Two parallel H-shaped cross members run across the middle of a platform's frame, where air cylinders push up. Each is welded from two flanges and this upright plate between them. 24 are needed a year.

- Clear height between the flanges: 149. The flanges are 165 wide and 8 thick.
- The ends butt against the inner faces of the frame's outer side plates, 1,630 apart.
- Ribs join the two members. Each rib's corner angle has three 11 mm holes that must stay open through this plate: 282.5 from mid-length on both sides, at mid-height and 40 above and below it.
- Shear: up to 20 kN towards each end.
- Indoors, painted after welding.

In an H section the flanges take the bending and this plate takes the shear, so it can be thin. I choose 5 mm S355, laser cut with its holes in one go, ready for fillet welds along both long edges.

The weakest place is the line of three holes. There 149 − 33 = 116 mm of height is left, or 580 mm², and 20 kN gives about 34 N/mm². The clear height is only 30 times the thickness, so it won't buckle before the steel is well loaded.

I cut no lightening openings. The cylinders' push comes in here, and openings would save little mass on a plate of under 10 kg. The outline is a plain rectangle, 1,630 x 149. With both hole groups symmetrical, the plate can go in either way round or upside down.

CAD program (OpenSCAD, mm):

```openscad
// Centre web.

$fn = 96;

BEAM_W = 170;
BEAM_X = 735;
SKIN = 5;
ROW = 25;
HOLE_D = 11;
CROSS = 165;
CROSS_T = 8;
CROSS_WEB_H = CROSS - 2 * CROSS_T;
CROSS_L = 2 * (BEAM_X + BEAM_W / 2 - SKIN);
RIB_X = 255;
RIB_EYE_Y = 40;
CLEAT_EYES = [-RIB_EYE_Y, 0, RIB_EYE_Y];
SIDES = [1, -1];

linear_extrude(SKIN)
    difference() {
        square([CROSS_L, CROSS_WEB_H], center = true);
        for (s = SIDES, y = CLEAT_EYES)
            translate([s * (RIB_X + SKIN / 2 + ROW), y])
                circle(d = HOLE_D);
    }
```
